This is the upper half of the first link in a folding drone arm; 200,000 a year. It turns at the body and carries the elbow.

Datum: the root axis at the link's underside; x to the elbow, z up. The elbow folds toward -y.

- Top shell: eave at z 16.25. A 6.6 mm spigot hangs from it to z 12.6, and is the root's upper bearing.
- Frame's ear: radius 7.2, z 2.4 to 4.4; the lower bearing is there. Its flanks stop the link at both ends of a 45° swing. A 13.4 mm detent ring stands between the ear and the floor moulding's raised part at z 7.
- Floor moulding: closes the link from below, with screws at (11.2, 3.6), (21, 4.2), (35, 0), clamping at z 2.5.
- Outer link: turns about (35, 0), 15 wide, z 2.7 to 11.7, bore 4.1. It folds 145°. When straight, its square end stops 5.4 mm behind the axis on the +y side.
- Five thin wires run from outer link to spigot.
- Opening in the shell: 17.6 wide round a front root, fanning out for the 45° swing; at the rear the shell is open under the eave.

Full thrust is 1.4 N, 83.5 mm from the root. No screws may show on top.

I mould an ABS trough, open below, 17 mm wide and 16 mm high. The roof is 1.1 mm and the walls 1.0 mm. The floor moulding closes it, and all three screws enter from below, so the top stays clean.

Thrust puts 1.4 x 83.5 = 117 N mm on the root. A bush in the roof takes the spigot, with a 6.75 mm bore 3.4 mm deep. It stands about 11 mm above the ear, so each bearing sees about 11 N.

The elbow's post is moulded under the upper cheek, 4 mm thick with 0.5° of draft. Thrust bends it by 1.4 x 48.5 = 68 N mm, or about 11 MPa even without help from below. Its screw ties it to the lower cheek.

The fork's mouth starts at x 9.7 on the folding side, so the outer link can lie back 145°. On the other side a solid block backs the square stop. The hollow upper cheek leaves the wires a way over the outer link.

The model, in CadQuery:

```python
"""Inner link B. The underside lies at z 27 here, so take 27 off for the brief's z. The link is drawn folding toward +y, and mirrored at the end."""

import math
import cadquery as cq

WALL = 1.1
THIN = 1.0  # side walls, ribs, the bush's wall and the floor moulding's screw seats
DRAFT = 0.6
SKIN_DRAFT = 1
GAP = 0.1  # seams between mouldings
RUN = 0.2  # keeps the stop's block clear of the folded outer link
SCREW = 1.7  # tapping screws
PILOT = 1.35
BOSS = 3.8
INNER_L = 35
ELBOW_FOLD = 145
LINK_W, LINK_Z0, LINK_Z1, LINK_BEVEL = 17, 27, 43, 2.2
FORK_Z0, FORK_Z1 = 29.5, 38.9
ROOT_R, HEEL_L, TAPER_END = 6.8, 9, 11
OVAL_W, GROOVE_W, GROOVE_DEPTH = 11, 0.5, 0.25
SPIGOT_D = 6.6
SPIGOT_Z = 39.6
SPIGOT_PLAY = 0.15
EAR_R = 7.2
RECESS_Z = 34
PIVOT_D = 4
PIVOT_SHOULDER = 5.6
LINK_SCREWS, LINK_SEAT_Z = [(11.2, -3.6), (21, -4.2)], 28.5
ARM_W = 15
ARM_Z1 = 38.7
STOP_L = 5.4


def polar(r, angle, about=(0, 0)):
    return about[0] + r * math.cos(math.radians(angle)), about[1] + r * math.sin(math.radians(angle))


def slope(angle):
    return math.tan(math.radians(angle))


def box(x0, x1, y0, y1):
    return [(x0, y0), (x1, y0), (x1, y1), (x0, y1)]


def bends(corners):
    """Each corner (x, y, radius) of an outline, with the directions into and out of it."""
    spots = [cq.Vector(*c[:2]) for c in corners]
    for k, c in enumerate(corners):
        yield spots[k], (spots[k] - spots[k - 1]).normalized(), (spots[(k + 1) % len(spots)] - spots[k]).normalized(), c[2] if len(c) > 2 else 0


def inset(corners, by):
    """An anticlockwise outline moved inward."""
    moved = []
    for spot, a, b, r in bends(corners):
        spot = spot + cq.Vector(-a.y - b.y, a.x + b.x) * (by / (1 + a.dot(b)))
        r = r and r - math.copysign(1, a.cross(b).z) * by
        moved.append((spot.x, spot.y, r if r > 0.25 else 0))
    return moved


def outline(corners, z):
    """A closed wire of lines and corner radii at height z."""
    arcs = []
    for spot, a, b, r in bends(corners):
        turn = math.acos(max(-1, min(1, a.dot(b))))
        reach = r * math.tan(turn / 2)
        middle = spot + (b - a).normalized() * (r * (1 / math.cos(turn / 2) - 1))
        arcs.append((spot - a * reach, middle, spot + b * reach, r))
    here = arcs[-1][2]
    wire = cq.Workplane("XY", origin=(0, 0, z)).moveTo(here.x, here.y)
    for start, middle, end, r in arcs:
        if (start - here).Length > 1e-6:
            wire = wire.lineTo(start.x, start.y)
        if r:
            wire = wire.threePointArc((middle.x, middle.y), (end.x, end.y))
        here = end
    return wire.close()


def prism(corners, z0, z1, taper=0):
    """An outline at z0 extruded to z1, narrowing by the taper."""
    if not taper:
        return outline(corners, z0).extrude(z1 - z0)
    far = inset(corners, abs(z1 - z0) * slope(taper))
    return cq.Workplane(obj=cq.Solid.makeLoft([outline(corners, z0).val(), outline(far, z1).val()], True))


def posts(spots, d, z0, z1, taper=0):
    """Round bosses of diameter d at z0, narrowing toward z1."""
    height, foot, way = abs(z1 - z0), cq.Vector(0, 0, z0), cq.Vector(0, 0, math.copysign(1, z1 - z0))
    if taper:
        post = cq.Solid.makeCone(d / 2, d / 2 - height * slope(taper), height, foot, way)
    else:
        post = cq.Solid.makeCylinder(d / 2, height, foot, way)
    return cq.Workplane("XY").pushPoints(spots).eachpoint(lambda loc: post.moved(loc))


OVER = 70


def root_corner(heel, taper_end):
    """Where the two tangents to the root's round end meet."""
    touch = [math.degrees(math.atan2(p[1], p[0]) + way * math.acos(ROOT_R / math.hypot(*p))) % 360 for p, way in ((heel, 1), (taper_end, -1))]
    return (*polar(ROOT_R / math.cos(math.radians(touch[1] - touch[0]) / 2), sum(touch) / 2), ROOT_R)


def slant(y):
    """A point on the flank of the folded outer link."""
    fold = math.radians(180 - ELBOW_FOLD)
    return INNER_L - (ARM_W / 2 + 0.03 + y * math.cos(fold)) / math.sin(fold), y


HALF = LINK_W / 2
LINK = [(-HEEL_L, HALF), root_corner((-HEEL_L, HALF), (TAPER_END, -HALF)), (TAPER_END, -HALF), (INNER_L + HALF, -HALF, HALF), (INNER_L + HALF, HALF, HALF)]
STOP_X, STEP_X, ELBOW = INNER_L - STOP_L, EAR_R + GAP, (INNER_L, 0)
FORK_START, STOP_Y = slant(HALF)[0], (STOP_X - slant(0)[0]) / (slant(1)[0] - slant(0)[0])
PIVOT_TIP = PIVOT_D - 2 * (ARM_Z1 + 0.02 - LINK_SEAT_Z - THIN - 0.2) * slope(0.5)


def bevelled(corners, z0, z1, bevel):
    """A drafted body whose top edge is bevelled."""
    shoulder = inset(corners, (z1 - bevel - z0) * slope(DRAFT))
    return prism(corners, z0, z1 - bevel, DRAFT).union(prism(shoulder, z1 - bevel, z1, 44))


roof, seat, bore = LINK_Z1 - WALL, LINK_SEAT_Z + THIN, SPIGOT_D + SPIGOT_PLAY

cavity = bevelled(inset(LINK, THIN), LINK_Z0, roof, LINK_BEVEL - THIN / 2)
for x, y in LINK_SCREWS:  # ribs from the wall to the bosses
    cavity = cavity.cut(prism(box(x - THIN / 2, x + THIN / 2, -LINK_W, y), seat + GAP, LINK_Z1, -DRAFT))
# The buttress that the open outer link butts on
buttress = [(STOP_X - 6, THIN / 2 - HALF), (STOP_X + 0.6, THIN / 2 - HALF), (STOP_X + 0.6, STOP_Y - RUN), (STOP_X - 1, STOP_Y - RUN)]
cavity = cavity.cut(prism(buttress, FORK_Z0 + GAP, LINK_Z1, -DRAFT))

part = bevelled(LINK, LINK_Z0, LINK_Z1, LINK_BEVEL).cut(cavity)

# The fork's mouth, whose two ends are the elbow's stops, and the recess for the frame's ear
mouth = [(STOP_X - 0.04, -LINK_W), (OVER, -LINK_W), (OVER, LINK_W), (FORK_START, LINK_W), (FORK_START, 0), (STOP_X - 0.04, 0)]
part = part.cut(prism(mouth, LINK_Z0, FORK_Z1, DRAFT))
part = part.cut(prism(box(-LINK_W, STEP_X, -LINK_W, HALF - THIN), LINK_Z0, RECESS_Z, DRAFT + 0.2))

# The oval panel
oval = [(4.5, -OVAL_W / 2), (INNER_L + OVAL_W / 2, -OVAL_W / 2, OVAL_W / 2), (INNER_L + OVAL_W / 2, OVAL_W / 2, OVAL_W / 2), (4.5, OVAL_W / 2)]
groove = prism(oval, LINK_Z1, LINK_Z1 - GROOVE_DEPTH).cut(prism(inset(oval, GROOVE_W), LINK_Z1, LINK_Z1 - GROOVE_DEPTH))
part = part.cut(groove)

# The elbow's post, whose screw ties the two cheeks together
part = (
    part.union(posts([ELBOW], PIVOT_SHOULDER, ARM_Z1 + 0.02, roof, -DRAFT))
    .union(posts([ELBOW], PIVOT_D, ARM_Z1 + 0.02, seat + 0.2, 0.5))
    .union(posts([ELBOW], PIVOT_TIP, seat + 0.2, seat, 45))
    .union(posts(LINK_SCREWS, BOSS - 0.2, seat, roof, -DRAFT))
)

# Pilot holes for tapping screws, with a lead-in
part = (
    part.cut(posts([*LINK_SCREWS, ELBOW], PILOT, seat, seat + 6.5))
    .cut(posts([*LINK_SCREWS, ELBOW], SCREW + GAP, seat, seat + 0.3, 45))
    .cut(posts([ELBOW], PILOT, seat + 6.5, roof - WALL, SKIN_DRAFT))
)

# Bush for the shell's spigot
part = (
    part.union(posts([(0, 0)], bore + 2 * THIN, SPIGOT_Z, roof, -DRAFT))
    .cut(posts([(0, 0)], bore, LINK_Z1, SPIGOT_Z, 0.5))
    .cut(posts([(0, 0)], bore + 0.6, LINK_Z1, LINK_Z1 - 0.35, 45))
)

result = part.mirror("XZ")
```
